A wire spool hangs on a spindle beside a small upright, and two equal side plates make up that upright. You design the plate.

The datum is the middle of the sole, at its top face. The sole is 190 mm long, and both plates are welded to it on edge, with their outer faces 50 mm apart. Strips 3 mm thick close the space between them and are welded in along your edges. The spindle's axis is 46.5 mm forward and 266 mm up. Its 24 mm shank passes through both plates and is clamped across them.

The full spool weighs 16 kg and hangs 57.5 mm outside the front plate. The stand gets knocked by feet and trolleys. With two per stand we need 300 a year.

The two plates and their strips form a closed box, which is what resists the spool's twist. Thin sheet is therefore enough: 4 mm S235, cut by laser with no bends.

The plate stands on a foot 145 mm long and leans forward, because the spindle is 46.5 mm ahead of the sole's middle. It stays about 128 mm wide at the spindle's height and ends 370 mm up. The upper corners are rounded to 8 mm, so that the closing strips can follow them and nobody catches a sleeve.

The spindle's hole is 24.5 mm, an easy fit for the shank. The spool's 157 N hangs 59.5 mm from the front plate's middle, and the plates' middles are 46 mm apart. The front plate thus bears about 360 N and the rear one 200 N upward, small for a 4 mm edge.

The model, in CadQuery:

```python
"""Stand cheek. X runs forward, from a point 209.5 mm behind the sole's middle; Y runs up from the sole's top face."""

import cadquery as cq

UPRIGHT = [(141, 0), (151, 115), (221, 310), (276, 370), (341, 370), (358, 342), (288, 125), (286, 0)]
CHEEK_T = 4
SPINDLE_AT = (256, 266)
SPINDLE_SHANK = 24


def make_stand_cheek():
    return (
        cq.Workplane("XY")
        .polyline(UPRIGHT)
        .close()
        .extrude(CHEEK_T)
        .edges("|Z and (not <Y)")
        .fillet(8)
        .faces(">Z")
        .workplane(origin=(0, 0, CHEEK_T))
        .pushPoints([SPINDLE_AT])
        .hole(SPINDLE_SHANK + 0.5)
    )


result = make_stand_cheek()
```
